- Rear half of a robot's round outer skin; it meets a front half at left and right. Heights are above the floor, angles from straight behind.
- Inside it: a floor plate of radius 232 mm, underside at 28 mm. Above it: a lid with its rim at 389 mm and a centring spigot of radius 231.7 mm.
- Three castors swivel freely at radius 218 mm, at 0 and ±43 degrees. Each sweeps 57 mm round its pivot at axle height, 32.5 mm, and less above that, as its wheels are round; it is 66 mm high.
- A laser scanner, 180 mm behind the middle, looks out level at 136 mm and needs 200 degrees.
- Two sensor beams leave at ±30 degrees, 138 mm high.
- A round 5 mm aluminium bead, its middle at 146 mm, is welded to the outside just above the sensors' opening.
- M4 nuts: 3 degrees inside each seam, at 42, 191, 255 and 365 mm.
- Knocks from beds, daily wiping. It comes off for service.
- 50 a year.

A curved skin this size suggests a mould, but 50 a year won't repay one. I cut 2 mm aluminium flat by laser, with every opening in it, then roll it to 232 mm inside, weld the bead on and powder-coat it.

It runs from 28 to 388.5 mm, so it ends 0.5 mm under the lid and carries nothing. It stops 0.1 degree short of each seam, which leaves a gap of 0.8 mm between the halves.

At the skin a swinging castor sweeps about 113 mm, so the arches are 116 mm wide. Their tops, at 72 mm, clear it by 6 mm, and 22 mm corners keep the strips between them strong.

One slot serves both kinds of sensor. It is 15 mm high, from 128 to 143 mm, and spans 126 degrees of the drum. From the scanner's place behind the middle that opens about 219 degrees. Eight 4.5 mm holes take the screws.

The part in build123d (millimetres):

```python
"""Rear shell. Its lower edge lies at z = 0, 28 above the floor; straight behind is -y."""

import math
from build123d import *

DRUM_R, SHELL_T, SKIRT_Z = 234, 2, 28
CHASSIS_R = DRUM_R - SHELL_T
LID_TOP = 395
LID_RIM = 6
PANEL_GAP = 0.5  # under the lid's rim, so that the lid doesn't rest on the shell
SHELL_TOP = LID_TOP - LID_RIM - PANEL_GAP
SEAM_ANGLE, SHELL_SCREW_ANGLE = 0.1, 3  # from each side's middle
SKIRT_SCREW_Z, TAB_SCREW_Z, STRAP_SCREW_Z = 42, 191, (255, 365)
ARCH_W, ARCH_TOP, ARCH_R = 116, 72, 22
SLOT_Z, SLOT_H, SLOT_ARC = 128, 15, 126
CASTOR_RING_R, CASTOR_ANGLE = 218, 43
REAR_CASTORS = (-CASTOR_ANGLE, 0, CASTOR_ANGLE)
CLEAR = {3: 3.4, 4: 4.5, 5: 5.5, 6: 6.6, 8: 9, 10: 10.5}
X = Vector(1, 0, 0)
Z = Vector(0, 0, 1)
SIDES = (-1, 1)


def at(x, y, z, axis=Z, across=None):
    """A place whose own z lies along axis, and its own x along across."""
    return Plane((x, y, z), x_dir=across or (X if abs(axis.X) < 1e-6 else Z.cross(axis)), z_dir=axis).location


def round_drum(bearing, radius):
    return radius * math.sin(math.radians(bearing)), -radius * math.cos(math.radians(bearing))


def radial(bearing, radius, z):
    """A place on the drum that looks outward."""
    return at(*round_drum(bearing, radius), z, Vector(*round_drum(bearing, 1)))


def rolled(radius, thickness, z, height, arc):
    """A rolled strip of that inner radius, centred on the rear."""
    with BuildPart(mode=Mode.PRIVATE) as strip:
        with BuildSketch(Plane.XZ.rotated((0, 0, -90 - arc / 2))):
            with Locations((radius, z)):
                Rectangle(thickness, height, align=Align.MIN)
        revolve(axis=Axis.Z, revolution_arc=arc)
    return strip.part


spread = math.tan(math.asin(ARCH_W / 2 / DRUM_R))
with BuildPart() as half:
    add(rolled(CHASSIS_R, SHELL_T, 0, SHELL_TOP - SKIRT_Z, 180 - 2 * SEAM_ANGLE))
    add(rolled(CHASSIS_R - 1, SHELL_T + 2, SLOT_Z - SKIRT_Z, SLOT_H, SLOT_ARC), mode=Mode.SUBTRACT)
    for bearing in REAR_CASTORS:  # cut before rolling, so their sides point at the drum's axis
        for radius in (CASTOR_RING_R, DRUM_R + 2):
            with BuildSketch(Plane(radial(bearing, radius, 0))):
                RectangleRounded(2 * radius * spread, 2 * (ARCH_TOP - SKIRT_Z), ARCH_R)
        loft(ruled=True, mode=Mode.SUBTRACT)
    heights = (SKIRT_SCREW_Z, TAB_SCREW_Z, *STRAP_SCREW_Z)
    with Locations(*[radial(side * (90 - SHELL_SCREW_ANGLE), DRUM_R, z - SKIRT_Z) for side in SIDES for z in heights]):
        Hole(CLEAR[4] / 2, SHELL_T + 1)

result = half.part
```
